At the outer end of each multirotor arm, two motor leads leave an open tube, one bound for the motor above and one for the motor below. They need something that keeps them off the tube's edge, and off each other, under vibration.

The tube's bore is 23 mm. Each lead is a 6 mm braided sleeve round three wires. The leads arrive with 16.2 x 5.6 mm plugs on one end and a motor on the other, so neither can be threaded through a close hole. Apart from a gentle tug when the arm folds, there is no load. It must stay put without glue and come out by hand for a motor change. Outdoors, in sun and dust. Make 400 a year.

Since both ends of each lead are already occupied, the leads have to go in from the side. The grommet is a disc with two 6 mm holes, each open to the rim through a 3 mm slot. The slot is half the lead's width, so the braid squeezes through and then stays in its hole.

I cut it from 5 mm EPDM sheet, which stands sun and weather and needs no mould. The disc is 23.7 mm across for the 23 mm bore. That 0.7 mm of squeeze holds it in the tube without glue. It also narrows each slot by up to about 1 mm; the slots stay open, but far too narrow for a 6 mm lead to slip out.

The holes lie 3.6 mm above and below the centre, on the side of the motor each lead serves, with 1.2 mm of rubber between them.

The model, in build123d:

```python
"""Tip grommet. Sits in the outer arm's mouth and grips both motor leads, which are pushed in from its rim."""

from build123d import *

TUBE_D, TUBE_WALL = 25, 1
MOTOR_LEAD_D, MOTOR_LEAD_Z = 6, 3.6  # three 16 AWG wires in a braided sleeve
GROMMET_T, GROMMET_GRIP = 5, 0.7

with BuildPart() as grommet:
    with BuildSketch():
        Circle((TUBE_D + GROMMET_GRIP) / 2 - TUBE_WALL)
        with PolarLocations(MOTOR_LEAD_Z, 2, 90):
            Circle(MOTOR_LEAD_D / 2, mode=Mode.SUBTRACT)
            Rectangle(TUBE_D, MOTOR_LEAD_D / 2, align=(Align.MIN, Align.CENTER), mode=Mode.SUBTRACT)
    extrude(amount=GROMMET_T)

result = grommet.part
```
